- Hinges an exoskeleton's foot to its shank tube. 300 a year, used near the floor.
- Datum: ankle axis; X down the shank, Z outward.
- Tube: 24.95 mm outside, along X, ends at X −32; a 5 mm pin crosses it along Y at X −47.
- Axle: 16 mm, in two flanged bushes, 18 mm outside and 11 mm long under 24 × 1 mm flanges. A 22 × 3.5 mm washer ends it at +Z.
- Foot upright: a plate from Z −15 inward, whose head reaches X −29.5. It swings 25 degrees each way and has two lugs.
- Upper lug: X −29 to −15, up to 19.5 mm wide, to Z −1. It meets two M10 × 16 ball-ended screws along Y, at X −19.5, Z −5.
- Lower lug: 8 mm wide at radius 16.8, to Z −3. It presses two 9 mm square urethane cords, 27 mm long.
- Worst load: 6.9 kN on one stop screw.

The stop decides the strength: 6.9 kN on one M10 screw. I mill the barrel from 7075-T6 bar, as its pockets, threads and bores lie in three directions.

The body is 52 mm across and 28 mm wide. Its flanks are flat at the screws, and leave 7.5 mm of thread outside the upper lug's pocket. Over π × 8.5 × 7.5 = 200 mm² the thread sees about 35 MPa. The weaker place is the 4 mm wall between thread and open face, which must be load tested.

The cords lie in a curved pocket 9 mm wide, with 4.7 mm of wall outside it. Both pockets end 1.5 mm beyond their lugs.

The tube's socket is 38 mm outside and 28 mm deep, and is cut away where the upright's head swings. A recess 5 mm deep sinks the outer bush's flange and the washer, so that neither stands out beside the ankle.

CAD program (CadQuery, mm):

```python
"""Ankle barrel."""

import math
import cadquery as cq

LEAD = 0.5  # lead-in chamfer of seats, pilots and shaft ends
TIGHT = 0.02
DOWEL_D = 5
BORE_D = 25
END_X = 60
SOCKET_DEPTH = 28
CROSS_PIN = 15
BARREL_D, BARREL_W, ANKLE_SOCKET_D, BARREL_TOP, SOCKET_NECK = 52, 28, 38, 29, 36
BUSH_D = 18
BUSH_FLANGE = 24
BUSH_Z = 9
ANKLE_LUG_R = 16.8
POCKET_Z = -1.5
STOP_ROOM_R, STOP_ROOM_W, STOP_ROOM_X, STOP_ROOM_Z = (13, 30), 37, -9.5, 0.5
STOP_SCREW = (-19.5, -5)
STOP_THREAD = (10, 14)
BUMPER_W = 9
BUMPER_END = 95


def polar(radius, angle, x=0):
    return x + radius * math.cos(math.radians(angle)), radius * math.sin(math.radians(angle))


DOWEL_SEAT = DOWEL_D - TIGHT
ANKLE_PIN_X = SOCKET_DEPTH - END_X - CROSS_PIN


def level(z):
    return cq.Workplane("XY", origin=(0, 0, z))


def bean(plane, radius, half, width):
    """A curved slot or lug about Z, half so many degrees to either side of X."""
    inner, outer = radius - width / 2, radius + width / 2
    return (
        plane.moveTo(*polar(outer, -half))
        .threePointArc((outer, 0), polar(outer, half))
        .tangentArcPoint(polar(inner, half), relative=False)
        .threePointArc((inner, 0), polar(inner, -half))
        .tangentArcPoint(polar(outer, -half), relative=False)
        .close()
    )


def stop_room(z, height):
    room = level(z).circle(STOP_ROOM_R[1]).extrude(height)
    room = room.intersect(
        level(z).center(STOP_ROOM_X - BARREL_D / 2, 0).rect(BARREL_D, STOP_ROOM_W).extrude(height)
    )
    room = room.cut(level(z).circle(STOP_ROOM_R[0]).extrude(height))
    return room.edges("|Z").fillet(2.7)


radius, face = BARREL_D / 2, BARREL_W / 2
barrel = (
    level(-face)
    .moveTo(0, -radius)
    .threePointArc((radius, 0), (0, radius))
    .lineTo(3 - BARREL_TOP, radius)
    .lineTo(-BARREL_TOP, radius - 3)
    .lineTo(-BARREL_TOP, 3 - radius)
    .lineTo(3 - BARREL_TOP, -radius)
    .close()
    .extrude(BARREL_W)
)
neck = cq.Workplane("YZ", origin=(-END_X, 0, 0)).circle(ANKLE_SOCKET_D / 2).extrude(END_X - BARREL_TOP)
barrel = barrel.union(neck)

head_room = cq.Workplane("XY", origin=(-SOCKET_NECK, 0, -ANKLE_SOCKET_D)).box(
    SOCKET_NECK - BARREL_TOP, BARREL_D, ANKLE_SOCKET_D - face, centered=(False, True, False)
)
barrel = barrel.cut(head_room)  # room for the upright's head

socket = (
    cq.Workplane("XY")
    .polyline([
        (-END_X, 0),
        (-END_X, BORE_D / 2 + LEAD),
        (-END_X + LEAD, BORE_D / 2),
        (-END_X + SOCKET_DEPTH, BORE_D / 2),
        (-END_X + SOCKET_DEPTH, 0),
    ])
    .close()
    .revolve(360, (0, 0), (1, 0))
)
cross_pin = cq.Workplane("XZ", origin=(ANKLE_PIN_X, 0, 0)).circle(DOWEL_SEAT / 2).extrude(ANKLE_SOCKET_D, both=True)
barrel = barrel.cut(socket).cut(cross_pin)

barrel = barrel.cut(stop_room(-face, STOP_ROOM_Z + face))
barrel = barrel.cut(bean(level(-face), ANKLE_LUG_R, BUMPER_END, BUMPER_W).extrude(POCKET_Z + face))

for way in (1, -1):
    thread = (
        cq.Workplane("XZ", origin=(STOP_SCREW[0], way * radius, STOP_SCREW[1]))
        .circle(STOP_THREAD[0] / 2)
        .extrude(way * STOP_THREAD[1])
    )
    barrel = barrel.cut(thread)

bush = (
    cq.Workplane("XZ")
    .polyline([
        (0, -face),
        (BUSH_D / 2 + LEAD, -face),
        (BUSH_D / 2, -face + LEAD),
        (BUSH_D / 2, BUSH_Z - LEAD),
        (BUSH_D / 2 + LEAD, BUSH_Z),
        ((BUSH_FLANGE + 1) / 2, BUSH_Z),
        ((BUSH_FLANGE + 1) / 2, face),
        (0, face),
    ])
    .close()
    .revolve(360, (0, 0), (0, 1))
)
result = barrel.cut(bush)
```
